- What it closes: the outer end of an oil-filled motor housing at 6000 m. The oil stays 0.3 bar above the sea.
- Datum: the housing's end face. The housing is an acetal tube, 150 outside, bore 100 with a lead-in, with four M6 threads 23 deep on a 63 mm radius, at 45° to the axes.
- The motor ends 27 inside that face. Its leads pass out along the axis.
- On the cap's outside sits the flange of a dry electronics dome: 104 across, four 5.5 holes on a 45 mm radius, on the axes. Its stem is 31.9 in diameter and 14 long, with an O-ring 8 from the flange.
- The dome also carries this end of the drive: about 260 N sideways, 51 outside the housing's end face.
- Two a year.

Oil and sea press almost equally, so the cap only has to be tight and to pass the dome's side load to the housing. The 0.3 bar pushes it off with 0.03 × 7854 mm² = 236 N, or 59 N a screw. The side load tips it about its rim, 75 + 63 = 138 mm from the farthest screw, and adds at most 260 × 51 / 138 = 96 N there. That makes 155 N, little for an M6 thread in acetal; the spigot bears the 260 N against the bore. Acetal is enough, and it shrinks with the acetal housing, so the seal's gap stays the same at depth.

It is turned from rod. A spigot of 99.7, 15 long, enters the bore and stops 12 mm short of the motor. Its groove, 94.9 at the root, squeezes a 3 mm O-ring by 15%.

The flange is 25 thick and as wide as the housing. Four 6.6 holes on the 63 mm radius take the housing's screws. The dome's M5 threads are 18 deep and end inside the material, so no screw hole joins oil and sea. A 32 mm bore takes the stem, and its mouth opens by 1 mm a side over 2 mm to lead the O-ring in.

The part in CadQuery (millimetres):

```python
"""Drive cap."""

import cadquery as cq

HOUSING_D = 150
HOUSING_BORE = 100
HOUSING_SCREW_R = 63
HOUSING_SPIGOT = 15
CAP_L = 25
DOME_SCREW_R = 45
FEED_D = 32
PITCH = {3: 0.5, 4: 0.7, 5: 0.8, 6: 1, 8: 1.25, 10: 1.5, 12: 1.75, 16: 1.5}
CLEAR = {3: 3.4, 4: 4.5, 5: 5.5, 6: 6.6, 8: 9, 10: 11, 12: 13.5}


def drill(body, radius, first, d, depth):
    return (
        body.faces(">Z").workplane(origin=(0, 0, CAP_L))
        .polarArray(radius, first, 360, 4)
        .hole(d, depth)
    )


def tap(body, radius, first, d, depth):
    """A blind thread, with its core hole three pitches deeper."""
    body = drill(body, radius, first, d, depth)
    return drill(body, radius, first, d - PITCH[d], depth + 3 * PITCH[d])


def spin(*profile):
    """Revolves a profile of (radius, z) about Z."""
    return cq.Workplane("XZ").polyline(profile).close().revolve(360, (0, 0), (0, 1))


def groove(d, z, cord, squeeze=0.2):
    """Profile points, going up, of an O-ring's groove on diameter d."""
    half, root = 0.7 * cord, d / 2 - (1 - squeeze) * cord
    return [(d / 2, z - half), (root, z - half), (root, z + half), (d / 2, z + half)]


r, spigot = HOUSING_D / 2, HOUSING_BORE - 0.3
cap = spin(
    (FEED_D / 2, -HOUSING_SPIGOT), (spigot / 2 - 1, -HOUSING_SPIGOT), (spigot / 2, 1 - HOUSING_SPIGOT),
    *groove(spigot, -7, 3), (spigot / 2, 0),
    (r, 0), (r, CAP_L - 2), (r - 2, CAP_L), (FEED_D / 2 + 1, CAP_L), (FEED_D / 2, CAP_L - 2),
)
cap = drill(cap, HOUSING_SCREW_R, 45, CLEAR[6], CAP_L)
cap = tap(cap, DOME_SCREW_R, 0, 5, 18)

result = cap
```
